The wiring in front of the tug's electronics needs something to be tied to, or it will hang into the plugs and chafe. Two identical bars will do it.

Each bar spans two hexagon pillars, 7 mm across flats, with M4 threads in their ends, 336 mm apart. Take the line between the two threads as datum. A row of units 90 mm high begins 10 mm to one side of that line and stands further out than the pillars, so the bar has to pass beside it. Leads are 3 to 8 mm thick and join the bar anywhere along its length. They are fastened with cable ties up to 4.8 mm wide. The load is only the weight of the leads, shaken by rough floors. Fitters add and move leads during repairs. 300 bars a year.

Leads arrive anywhere, so the bar offers a fixing point every 30 mm: eleven slots of 12 x 5 mm between the two screws. Each slot passes two ties side by side, so a repair can add a lead without cutting the old tie.

The bar is 14 mm wide, which leaves 3 mm to the units beside it and 4.5 mm of metal along each side of the slots. It is 352 mm long, 8 mm past each screw, with 4.5 mm holes for M4.

At 3.04 mm thick, aluminium 5052 is stiff enough for the weight of the leads. The flat outline is laser cut. The ends are rounded to 4 mm. A bare laser edge would wear through insulation on rough floors, and powder coat alone doesn't cure that, since it draws thin over a sharp edge. So all edges, those of the slots too, are deburred and rounded by about 0.5 mm before the bar is powder coated; the program draws them square.

CAD program (CadQuery, mm):

```python
"""Tie bar."""

import cadquery as cq

PANEL = 3.04
CLEAR = {3: 3.4, 4: 4.5, 5: 5.5, 6: 6.6, 8: 9, 10: 11, 12: 13.5}  # ISO 273
SIDES = (-1, 1)  # the bar's two ends
TIE_BAR = (352, 14)
TIE_BAR_X = 168
TIE_SLOT = (12, 5, 30)


def make_tie_bar():
    return (
        cq.Workplane("XY")
        .box(*TIE_BAR, PANEL, centered=(True, True, False))
        .edges("|Z")
        .fillet(4)
        .faces(">Z")
        .workplane(origin=(0, 0, PANEL))
        .pushPoints([(s * TIE_BAR_X, 0) for s in SIDES])
        .hole(CLEAR[4])
        .rarray(TIE_SLOT[2], 1, 2 * TIE_BAR_X // TIE_SLOT[2], 1)
        .slot2D(*TIE_SLOT[:2])
        .cutThruAll()
    )


result = make_tie_bar()
```
